- Carries the foot of one curved panel of a projection screen inside a shell segment of 29 degrees.
- Datum: the shell's axis; radii in mm.
- Screen panel: aluminium, 2 thick, back at radius 2,242, about 10 kg. It has four holes for M5 × 12 screws at ±4 and ±12 degrees from the segment's middle.
- Seam straps: 60 wide and 5 thick, upright behind the panels wherever two segments meet. Half of each lies in this segment.
- End ribs: aluminium, 5 thick, just inside the segment's end planes. At this height they lie between radius 2,297 and 2,377, and hold this part.
- The outer skin begins at 2,377.
- Load: the panel at 1.5 g, about 150 N. The curve must stay true.
- 28 a year.

The rail has to hold a curve, so I cut the curve instead of bending it: a flat sector of 10 mm sheet whose inner edge, at radius 2,242, is the panel's seat. Laser cutting makes that edge, the ends and the notches in one go.

It is 95 wide, out to radius 2,337. That gives at least 40 mm of overlap to weld on each rib, and leaves 40 to the skin. Its ends are set in by 5 mm to meet the ribs' inner faces. 5052 welds well to them.

Four M5 threads go into the inner edge. A 10 mm edge leaves 2.5 mm of metal on each side of the thread, and 12 mm of thread takes the 10 mm of screw that passes the panel. At each end a notch, 5 deep and 28 long, lets the strap lie flush behind the panel with 3 mm to spare.

The model, in CadQuery:

```python
"""Screen rail."""

import math
import cadquery as cq

SEGMENT = 29
RIB_T = 5
SCREEN_R = 2240
SCREEN_T = 2
SCREEN_SCREW_A = (-12, -4, 4, 12)
RAIL_T = 10
RAIL_W = 95
STRAP = (60, 5)
PITCH = {3: 0.5, 4: 0.7, 5: 0.8, 6: 1, 8: 1.25, 10: 1.5, 12: 1.75, 16: 2, 20: 2.5}


def sin(a):
    return math.sin(math.radians(a))


def cos(a):
    return math.cos(math.radians(a))


def polar(r, a):
    return (r * cos(a), r * sin(a))


def sink(body, plane, d, depth):
    """Flat-bottomed hole into the face that the plane lies on, along the plane's normal."""
    return body.cut(cq.Workplane(plane).circle(d / 2).extrude(depth))


def tap_drill(d, pitch=None):
    return round(d - (pitch or PITCH[d]) + 0.001, 1)


def tapped(body, plane, d, depth):
    """Blind thread, drilled three pitches deeper."""
    body = sink(body, plane, d, depth)
    return sink(body, plane, tap_drill(d), depth + 3 * PITCH[d])


def sector(r0, r1, arc, inset=0):
    """Part of a flat ring about +x, its straight edges set in from the radial lines."""
    ends = [[polar(r, s * (arc / 2 - math.degrees(math.asin(inset / r)))) for s in (-1, 1)] for r in (r0, r1)]
    return (
        cq.Workplane("XY")
        .moveTo(*ends[0][0])
        .lineTo(*ends[1][0])
        .threePointArc((r1, 0), ends[1][1])
        .lineTo(*ends[0][1])
        .threePointArc((r0, 0), ends[0][0])
        .close()
    )


SCREEN_BACK = SCREEN_R + SCREEN_T


def screen_holes(r, z):
    return [
        cq.Plane(origin=(*polar(r, a), z + RAIL_T / 2), xDir=(0, 0, 1), normal=(*polar(1, a), 0))
        for a in SCREEN_SCREW_A
    ]


def make_upper_rail():
    """Each end is notched for a seam's strap."""
    rail = sector(SCREEN_BACK, SCREEN_BACK + RAIL_W, SEGMENT, RIB_T).extrude(RAIL_T)
    notch = (
        cq.Workplane("XY")
        .box(2 * STRAP[1], STRAP[0] + 6, RAIL_T, centered=(True, True, False))
        .translate((SCREEN_BACK, 0, 0))
    )
    for a in (-SEGMENT / 2, SEGMENT / 2):
        rail = rail.cut(notch.rotate((0, 0, 0), (0, 0, 1), a))
    return rail


rail = make_upper_rail()
for hole in screen_holes(SCREEN_BACK - 0.1, 0):
    rail = tapped(rail, hole, 5, 12)

result = rail
```
